Design the front of a control box, 170 x 286 mm, that hangs in front of an operator; one a machine, 20 a year. It takes twelve standard 22 mm devices, eight of them blanked for later, and each needs room for a legend 30 mm wide that reaches from 15 mm below the device's centre to 39 mm above. It also takes an emergency stop with a 60 mm disc, struck with up to 100 N, and a selector with a 48 mm square plate, a 6 mm spindle and four M4 screws on a 36 mm square. The box has M3 threads at its corners on 150 x 272 mm, and a 12 mm foam strip, 3 mm thick and squeezed to 2 mm, seals the rim. The box's opening is 134 mm wide, in the middle; into it reach the devices' fixing rings, 29 mm across and 5 mm thick, and the selector's body, 43 mm square.

The legends set the grid. They are 30 x 54 mm, so devices at 34 mm across and 55 mm down just clear each other, and three rows of four fill the upper part. The stop sits lower left and the selector lower right, each with free space around it so that a palm finds the stop.

At 35 mm across, the fixing rings of the outer columns would span 105 + 29 = 134 mm, the whole width of the opening, and the lid might not go on. At 34 mm they span 102 + 29 = 131 mm, which leaves 1.5 mm a side. The selector sits 44 mm from the middle, so its body clears the edge by 1.5 mm too; at 45 mm only 0.5 mm would be left, which the lid's play on its screws can use up.

A flat sheet is strong enough, 160 x 286 mm and 1.5 mm thick, because the box's rim supports it through the foam. If only an 80 mm strip across the width, less the stop's hole, carried the 100 N blow, bending would be about 120 MPa, which DC01 takes.

Screws at the corners alone would not seal it, though. Even soft foam pushes back with some 0.02 MPa, about 0.5 N/mm along the two long sides together, which would bow the sheet by over 3 mm between screws 272 mm apart; the foam is squeezed by only 1 mm, so at mid-height it would be left slack. So the lid has a further 4 mm hole halfway up each side, 150 mm apart, and the box's designer is asked for an M3 thread behind each. Half the span cuts the bow to about 0.2 mm.

All holes are laser-cut in one go: thirteen of 22.3 mm for devices and stop, 10 mm for the selector's spindle with four of 4.5 mm round it, and 4 mm at the corners and halfway up the sides. These six holes give the M3 screws 1 mm of play, so the lid finds its threads easily. It is then powder-coated.

CAD program (FreeCAD, mm):

```python
"""Button lid."""

import FreeCAD as App
import Part
from FreeCAD import Vector

CLEAR = {3: 3.4, 4: 4.5, 5: 5.5, 6: 6.6, 8: 9, 10: 11, 12: 13.5, 16: 17.5}  # ISO 273
SHEET = 1.5
BOX_H = 286
LID_W, LID_SCREW_GRID, PANEL_HOLE = 160, (150, 272), 22.3  # IEC 60947-5-1
LID_SIDE_SCREWS = [(side * LID_SCREW_GRID[0] / 2, 0) for side in (-1, 1)]  # they keep the foam squeezed at mid-height
PANEL = [(34 * (column - 1.5), 96 - 55 * row) for row in range(3) for column in range(4)]
STOP_AT, SELECTOR_AT, SELECTOR_GRID = (-41, -75), (44, -69), (36, 36)


def grid(dx, dy, x=0, y=0):
    return [(x + i * dx / 2, y + j * dy / 2) for i in (-1, 1) for j in (-1, 1)]


def drilled(d, spots, depth):
    return [Part.makeCylinder(d / 2, depth + 2, Vector(x, y, -1)) for x, y in spots]


def cleared(m, spots, depth):
    return drilled(CLEAR[m], spots, depth)


def slab(w, l, r, z0, z1):
    box = Part.makeBox(w, l, z1 - z0, Vector(-w / 2, -l / 2, z0))
    corners = [e for e in box.Edges if abs(e.CenterOfMass.z - (z0 + z1) / 2) < 1e-6]
    return box.makeFillet(r, corners)


part = slab(LID_W, BOX_H, 2, 0, SHEET)
holes = (drilled(PANEL_HOLE, [*PANEL, STOP_AT], SHEET) + drilled(10, [SELECTOR_AT], SHEET)
         + cleared(4, grid(*SELECTOR_GRID, *SELECTOR_AT), SHEET)
         + drilled(4, grid(*LID_SCREW_GRID) + LID_SIDE_SCREWS, SHEET))

result = part.cut(Part.makeCompound(holes))
Part.show(result)
```
